This hollow shaft is the last turning link of a welding robot: it carries a torch of up to 12 kg and passes a cable through a Ø50 mm bore. Distances run along its axis from the wrist centre. The torch seats on the end at 90 mm, with a Ø62 x 5 mm pilot, eight M4 screws on Ø56 mm, the first at 22.5° from a Ø4 mm pin on that circle. Two angular contact bearings, 65 x 85 x 10 mm, fill 52 to 72 mm, and a lip seal for Ø70 mm runs at 76 to 81 mm. A bevel ring with a Ø65 mm bore slides on from behind and must clamp the bearings' inner rings, through a shim of nominally 0.5 mm. The bore ends on a floor at 48.7 mm, which the shaft must not touch. The floor has M3 threads on Ø58 mm at 45, 90, 135, 225, 270 and 315° from the torch pin, and holes for 3 mm pins at 0 and 180°. Peak torque is 40 N m; 800 shafts are made a year.

Between the 50 mm bore and the 62 mm pilot, an M4 thread has only 1 mm of metal on each side. That calls for a strong steel: the shaft is turned from quenched and tempered 42CrMo4 tube.

It has three steps over 41 mm of length. The Ø62 mm pilot takes the torch. The Ø70 mm land is hardened and ground for the seal's lip, and its rear shoulder at 72 mm stops the bearings. The ground Ø65 mm seat runs back to 49 mm, so the bevel ring centres on the end that stands out behind the bearings.

Six M3 screws come from the front and draw the ring up against the bearings. Their heads sink 17 mm, to 73 mm, so the counterbores end before the thinner bearing seat. They break out through the pilot's side over its full 5 mm, in six slots 4.6 mm wide; the other 86% of its girth centres the torch. Two 3 mm pins take the torque, at 40 / (2 × 0.029 m) = 690 N each.

The model, in build123d:

```python
"""Flange shaft."""

import math
from dataclasses import dataclass
from functools import cache
from types import SimpleNamespace as Sizes
from build123d import *

HAND = 90
LEAD = 0.5
PITCH = {3: 0.5, 4: 0.7, 5: 0.8, 6: 1, 8: 1.25, 10: 1.5, 12: 1.75}
CLEAR = {3: 3.4, 4: 4.5, 5: 5.5, 6: 6.6, 8: 9, 10: 11}
SINK = {3: 6, 4: 8, 5: 9.5, 6: 11, 8: 15}
FLANGE_BEARING = Sizes(d=65, od=85, w=10, land=3)  # 71813, a matched pair back to back
FLANGE_SEAL = Sizes(d=70, od=80, w=5)
BEVEL = Sizes(module=1.5, pinion=38, ring=47, face=7.5, web=4, hub=71, backlash=0.015, pcd=58, turns=(45, 90, 135, 225, 270, 315), screw=3, sink=17)
DOWEL, RING_DOWEL = Sizes(d=6, long=14, stands=6, land=2), Sizes(d=3, long=10, stands=5, land=1)  # diamond pins: each only clocks a piece that a pilot centres
BEARING_START = 52
SHAFT_END = 49
TOOL = Sizes(bore=50, pilot=62, pilot_h=5, pcd=56, n=8, screw=4, deep=8, pin=4, pin_deep=6)  # the torch flange of hollow-wrist welding arms: 8 x M4 and a 4 H7 pin hole on 56
FLIP = Rot(180, 0, 0)


def up(z):
    return Pos(0, 0, z)


def polar(r, angle):
    return r * math.cos(math.radians(angle)), r * math.sin(math.radians(angle))


def ring(pcd, n, start=0):
    return [polar(pcd / 2, start + 360 * k / n) for k in range(n)]


def outline(points, plane=Plane.XY):
    """A sketch through points; a third number rounds that corner."""
    with BuildSketch() as sketch:
        with BuildLine():
            Polyline(*[p[:2] for p in points], close=True)
        make_face()
        for p in points:
            if len(p) > 2:
                fillet(sketch.vertices().sort_by_distance((p[0], p[1], 0))[0], p[2])
    return plane.location * sketch.sketch


def turned(profile, at=Location()):
    """A profile of (radius, height) swept round the frame's z."""
    with BuildPart() as part:
        revolve(outline(profile, Plane.XZ), Axis.Z)
    return at * part.part


def disc(d, z0, z1, at=Location(), draft=0.0):
    """A round body from z0 to z1 that narrows toward z1 by its draft."""
    return turned([(0, z0), (d / 2, z0), (d / 2 - abs(z1 - z0) * math.tan(math.radians(draft)), z1), (0, z1)], at)


def broken(profile, size=LEAD):
    """The profile with a chamfer at each corner that is marked by a third item: True, or the chamfer's size."""
    out = []
    for before, p, after in zip([profile[-1], *profile], profile, [*profile[1:], profile[0]]):
        c = 0 if len(p) < 3 else size if p[2] is True else p[2]
        out += [tuple(u + (v - u) * c / math.dist(p[:2], q[:2]) for u, v in zip(p[:2], q[:2])) for q in (before, after)] if c else [p[:2]]
    return out


@dataclass(frozen=True)
class Holes:
    """Drilled holes; tapped if they have a pitch. sink: a counterbore (diameter, depth); stock: metal that may stand above the frame; jig: reamed as deep as drilled."""
    note: str
    at: Location
    spots: list
    d: float
    depth: float
    pitch: float = 0
    through: bool = True
    sink: tuple = None
    reamed: bool = False
    stock: float = 0
    jig: bool = False

    @property
    def drill(self):
        return {6.75: 6.8, 10.25: 10.2}.get(self.d - self.pitch, round(self.d - (0.2 if self.reamed else self.pitch), 2))

    @property
    def drilled(self):
        return self.depth + (0 if self.through else 3 * self.pitch if self.pitch else 1)

    def bodies(self):
        r, top = self.d / 2, self.stock + 0.1
        mouth = [(self.sink[0] / 2, top), (self.sink[0] / 2, -self.sink[1]), (r, -self.sink[1])] if self.sink else [(r, top)]
        point = self.drill / 2 * math.tan(math.radians(20))
        ledge = [(r, -self.drilled)] if self.jig else [(r, -self.depth), (self.drill / 2, -self.depth), (self.drill / 2, -self.drilled)]
        foot = [(r, -self.depth - 0.1), (0, -self.depth - 0.1)] if self.through else [*ledge, (0, -self.drilled - point)]
        hole = turned([(0, top), *mouth, *foot]) if self.depth else disc(self.sink[0], top, -self.sink[1])
        return [self.at * Pos(*spot) * hole for spot in self.spots]

    def threads(self):
        return [{"male": False, "d": self.d, "pitch": self.pitch, "from": point(self.at, *spot, 0), "to": point(self.at, *spot, -self.depth)} for spot in self.spots]


def tapped(note, at, spots, d, depth, through=False, **more):
    return Holes(note, at, spots, d, depth, PITCH[d], through, **more)


def dowel_seats(note, at, spots, dowel=DOWEL):
    """In the piece that the dowels are pressed into."""
    return Holes(note, at, spots, dowel.d, dowel.long - dowel.stands, through=False, reamed=True)


def bodies_of(cuts):
    return [body for cut in cuts for body in cut.bodies()]


def point(at, *xyz):
    return [round(v, 4) for v in (at * Pos(*xyz)).position]


BEARING_END = BEARING_START + 2 * FLANGE_BEARING.w
FLANGE_PROFILE = broken([(TOOL.bore / 2, HAND, True), (TOOL.pilot / 2, HAND, True), (TOOL.pilot / 2, HAND - TOOL.pilot_h), (FLANGE_SEAL.d / 2, HAND - TOOL.pilot_h, True), (FLANGE_SEAL.d / 2, BEARING_END, True),
                         (FLANGE_BEARING.d / 2, BEARING_END), (FLANGE_BEARING.d / 2, SHAFT_END, True), (TOOL.bore / 2, SHAFT_END, True)])
RING_SCREWS, RING_DOWELS = [polar(BEVEL.pcd / 2, turn) for turn in BEVEL.turns], ring(BEVEL.pcd, 2)
FLANGE_HOLES = [tapped("torch screws", up(HAND), ring(TOOL.pcd, TOOL.n, 180 / TOOL.n), TOOL.screw, TOOL.deep),
                Holes("torch pin", up(HAND), [(TOOL.pcd / 2, 0)], TOOL.pin, TOOL.pin_deep, through=False, reamed=True),
                Holes("bevel ring screws", up(HAND), RING_SCREWS, CLEAR[BEVEL.screw], HAND - SHAFT_END, sink=(SINK[BEVEL.screw], BEVEL.sink))]
FLANGE_DOWELS = dowel_seats("bevel ring dowels", up(SHAFT_END) * FLIP, RING_DOWELS, RING_DOWEL)


@cache
def make_flange_shaft():
    with BuildPart() as shaft:
        revolve(outline(FLANGE_PROFILE, Plane.XZ), Axis.Z)
        add(bodies_of([*FLANGE_HOLES, FLANGE_DOWELS]), mode=Mode.SUBTRACT)
    return shaft.part


result = make_flange_shaft()
```
